Two hollow aluminium castings of a robot's forearm meet face to face, and ten M6 screws hold them. Something must centre one on the other at assembly, and also keep the cables inside off the castings' edges.

Each casting has a seat of 68 across and 6 deep in its joint face, with a lead-in of 0.5. Behind each seat the bore is 64. The faces must close fully.

The cables run through the middle and need 55 clear. They shift and twist with every move. The screws carry all load once tightened. The joint can become 40 K warmer than at assembly. We build 1,500 a year.

One plain ring does both jobs. It lies half in each seat and centres the castings by its outside, while its bore stands inside theirs and meets the cables first.

Acetal is slippery, turns cleanly from tube, and needs no mould for so simple a shape. The outside is 67.96, so it slides in with 0.02 a side. The length is 11.6 in 12 of seat, so the faces close before the ring is pinched.

The bore is 58. That puts the plastic 3 inside the 64 bores and leaves more than the 55 wanted. Both inner edges have chamfers of 2, so cables slide over them; the outer ones have 0.5 to find the seats.

Warmed by 40 K, acetal outgrows aluminium by about 0.2 on this diameter. The ring then sits tight, strained some 0.3%, which it bears. By then the screws hold the joint anyway.

CAD program (CadQuery, mm):

```python
"""Guide ring."""

import cadquery as cq

SLIP = 0.02

# centres the forearm on its root, and keeps the cables off both bores
ring = (
    cq.Workplane("XY")
    .circle(34 - SLIP)
    .circle(29)
    .extrude(5.8, both=True)
    .edges("%CIRCLE")
    .edges(cq.selectors.RadiusNthSelector(0))
    .chamfer(2)
    .edges("%CIRCLE")
    .edges(cq.selectors.RadiusNthSelector(-1))
    .chamfer(0.5)
)

result = ring
```
